The nut locks an ST fibre plug onto its adapter by hand, within a quarter turn, and its spring (2.43 N/mm, 11.1 mm free length, 5.3 mm outside) must then press the tips together with 8 to 12 N. From the front face of the plug's body, the adapter's two opposed 1.45 mm pins, 8.4 mm over their ends on a 7.0 mm barrel, stand at 3.2 mm, or 2.4 mm on some panels; the body's key, square to them, reaches 3.3 mm from the axis at 1.2 to 2.8 mm, the spring seats at 2.8 mm, and the nut runs on a 3.5 mm journal between a 4.0 mm shoulder at 7.9 and a snap washer, 7.5 mm across and 0.5 mm thick, at 14.0. The washer has to be shut in while the nut is at rest, a tug on the cord puts 50 N on the pins, and the yearly need is 400,000.

Two J slots, a knurl and a flange in a thin shell call for die casting: zinc, drawn along the axis, with two slides for the slots, then nickel-plated.

The bore is about 7.3 mm for the adapter's barrel, and the wall about 0.65 mm. The slots are 2.0 mm wide at entry and turn through 56°. Bridges 0.9 mm long cross them at the mouth and tie the wall together there; the pins pass beneath.

At rest the 0.8 mm flange compresses the spring to 10.4 mm. Locked, the pins sit in detents and the nut is 3.18 mm forward: 2.43 × (0.70 + 3.18) = 9.4 N, or 11.4 N on the other panels. Getting over the detent there takes 4.98 mm of the 5.3 mm available.

A 50 N tug puts 25 N on each pin, over 1.45 × 0.54 mm of wall: 32 MPa.

An 8.0 mm recess behind the flange encloses the washer, and a notch in the mouth, set over the key, lines the slots up with the pins.

The model, in FreeCAD:

```python
"""Bayonet nut. z = 0 is its mouth, which at rest lies 2.6 mm behind the front face of the plug's body; Z runs back toward the cord."""

from math import radians, sin, sqrt, tan
import FreeCAD as App
import Part
from FreeCAD import Vector

PLAY = 0.1
NUT_BORE = 7.3
PIN_SLOT_W = 2.0
CAM_W = 1.7
PIN_R = 4.35
LOCK_TURN = 56
NUT_L = 12.2
NUT_D = 8.7
KNURL_D, KNURL_Z, KNURL_L, KNURL_TEETH, KNURL_DEPTH = 10.0, 6.9, 4.0, 32, 0.35
BRIDGE_L, BRIDGE_R, BRIDGE_CURVE = 0.9, 4.95, 3.2
CAM_Z, DETENT = 4.9, PIN_SLOT_W / 2
NOTCH_W, NOTCH_L = 1.6, 2.2
RECESS_D, RECESS_L, NUT_FLANGE_T = 8.0, 0.8, 0.8
JOURNAL_D = 3.5

ORIGIN, Z_AXIS = Vector(0, 0, 0), Vector(0, 0, 1)


def revolved(*outline):
    """A round body from the (diameter, z) corners of its section."""
    points = [Vector(d / 2, 0, z) for d, z in outline]
    section = Part.Face(Part.makePolygon(points + points[:1]))
    return section.revolve(ORIGIN, Z_AXIS, 360)


def pin_slot():
    """One J slot, seen along Y: straight in, across, and forward into the detent."""
    side, half = (NUT_BORE + NUT_D) / 4 * sin(radians(LOCK_TURN / 2)), PIN_SLOT_W / 2
    cam, back = CAM_Z - CAM_W / 2, CAM_Z + CAM_W / 2
    bend = half / sqrt(2)

    def line(x1, z1, x2, z2):
        return Part.LineSegment(Vector(x1, 0, z1), Vector(x2, 0, z2)).toShape()

    def arc(x1, z1, x2, z2, x3, z3):
        return Part.Arc(Vector(x1, 0, z1), Vector(x2, 0, z2), Vector(x3, 0, z3)).toShape()

    outline = Part.Wire([
        line(side + half, BRIDGE_L, side + half, back - half),
        arc(side + half, back - half, side + bend, back - half + bend, side, back),
        line(side, back, -side, back),
        arc(-side, back, -side - bend, back - half + bend, -side - half, back - half),
        line(-side - half, back - half, -side - half, cam),
        arc(-side - half, cam, -side, cam - DETENT, -side + DETENT, cam),
        line(-side + DETENT, cam, side - half, cam),
        line(side - half, cam, side - half, BRIDGE_L),
        line(side - half, BRIDGE_L, side + half, BRIDGE_L),
    ])
    return Part.Face(outline).extrude(Vector(0, KNURL_D, 0))


def nut_bore():
    """The room for adapter and spring, the ways for the pins under the bridges, and square to them the notch that lines up with the key."""
    depth = NUT_L - RECESS_L - NUT_FLANGE_T
    room = Part.makeCone((NUT_BORE + 0.1) / 2, (NUT_BORE - 0.15) / 2, depth)
    ways = (
        Part.makeBox(CAM_W, 2 * KNURL_D, BRIDGE_L, Vector(-CAM_W / 2, -KNURL_D, 0))
        .rotated(ORIGIN, Z_AXIS, -LOCK_TURN / 2)
        .common(Part.makeCylinder(PIN_R, BRIDGE_L))
    )
    draft = NOTCH_L * tan(radians(2))
    x1, x2, y = NUT_D / 2 - 1.5, NUT_D / 2 + 1.5, NOTCH_W / 2
    # The wedge tapers along Y, so it is stood up along Z
    notch = (
        Part.makeWedge(x1, 0, -y, -y + draft, x1 + draft, x2, NOTCH_L, y, y - draft, x2 - draft)
        .rotated(ORIGIN, Vector(1, 0, 0), 90)
        .rotated(ORIGIN, Z_AXIS, 180 - LOCK_TURN / 2)
    )
    return room.fuse(ways).fuse(notch).removeSplitter()


knurl_end = KNURL_Z + KNURL_L
part = revolved(
    (JOURNAL_D + 2 * PLAY, 0), (NUT_D - 0.5, 0), (NUT_D - 0.1, 0.3), (NUT_D + 0.1, KNURL_Z), (KNURL_D - 0.8, KNURL_Z), (KNURL_D - 0.1, KNURL_Z + 0.4),
    (KNURL_D, knurl_end), (KNURL_D - 0.1, NUT_L - 0.3), (KNURL_D - 0.7, NUT_L), (RECESS_D + 0.2, NUT_L), (RECESS_D, NUT_L - RECESS_L), (JOURNAL_D + 2 * PLAY, NUT_L - RECESS_L),
)


def groove_section(r, z):
    """A square standing on its corner, r from centre to corner."""
    x = KNURL_D / 2 + 0.2
    return Part.makePolygon([Vector(x + r, 0, z), Vector(x, r, z), Vector(x - r, 0, z), Vector(x, -r, z), Vector(x + r, 0, z)])


# Knurl grooves, their flanks drafted by 1 degree
groove_r = 0.2 + KNURL_DEPTH
groove = Part.makeLoft(
    [groove_section(groove_r, KNURL_Z), groove_section(groove_r - sqrt(2) * KNURL_L * tan(radians(1)), knurl_end)],
    True,
)
for i in range(KNURL_TEETH):
    part = part.cut(groove.rotated(ORIGIN, Z_AXIS, i * 360 / KNURL_TEETH))

# Bridges over the pins' ways
bridge = Part.makeCylinder(BRIDGE_CURVE, BRIDGE_L, Vector(BRIDGE_R - BRIDGE_CURVE, 0, 0))
for turn in (0, 180):
    part = part.fuse(bridge.rotated(ORIGIN, Z_AXIS, 90 - LOCK_TURN / 2 + turn))

part = part.cut(nut_bore())
for turn in (0, 180):
    part = part.cut(pin_slot().rotated(ORIGIN, Z_AXIS, turn))

result = part.removeSplitter()
Part.show(result)
```
